Users of a small dosing pump need to join its tube ends to their own hose, both soft with a 2.5 mm bore. The fitting is pushed about 7 mm into each by hand, with no more than 15 N, and should stay in without a clamp at 1 bar. It carries water, dilute bleach or 70% ethanol at up to 42 mL/min and 0 to 40 °C, and gets flushed rather than scrubbed. Two come with every pump, so 40,000 a year.

PP stands all three liquids and moulds cleanly at this size. The joiner is symmetrical, 21 mm long, so it can't be fitted the wrong way round.

Each end starts at 2.5 mm, the hose's own bore, and rises to a 3.2 mm crest, a stretch of 28%. Behind the crest the stem drops to 2.9 mm, so the hose closes over a sharp step that resists pulling off. The end is 7.5 mm long up to its flange. Push-in force and hold at pressure are to be tested.

Two 7.2 mm flanges, 2.8 mm apart, stop the hoses and give the fingers a grip.

The bore is 1.4 mm at the ends and 1.2 mm in the middle, where the two core pins meet. At 42 mL/min that costs about 0.2 kPa, which is nothing against 100 kPa. Slides form each barb whole, because a split line across the crest would leave a leak path.

The part in OpenSCAD (millimetres):

```openscad
// Hose joiner.

$fn = 96;

TUBE_BORE = 2.5;
JOINER_L = 21;
JOINER_BORE = 1.4;
STEM_D = 2.9;
CREST_D = 3.2;
FLANGE_D = 7.2;
FLANGE_T = 1.6;
FLANGE_GAP = 2.8;
BARB_Z = JOINER_L / 2 - 3;

end = JOINER_L / 2;
seat = FLANGE_GAP / 2 + FLANGE_T;

module half_profile() {
    polygon([
        [JOINER_BORE / 2 - 0.1, 0],
        [2, 0],
        [2, FLANGE_GAP / 2],
        [FLANGE_D / 2, FLANGE_GAP / 2],
        [FLANGE_D / 2, seat],
        [STEM_D / 2, seat],
        [STEM_D / 2, BARB_Z],
        [CREST_D / 2, BARB_Z],
        [TUBE_BORE / 2, end],
        [JOINER_BORE / 2, end]
    ]);
}

module joiner() {
    rotate_extrude()
        union() {
            half_profile();
            mirror([0, 1]) half_profile();
        }
}

joiner();
```
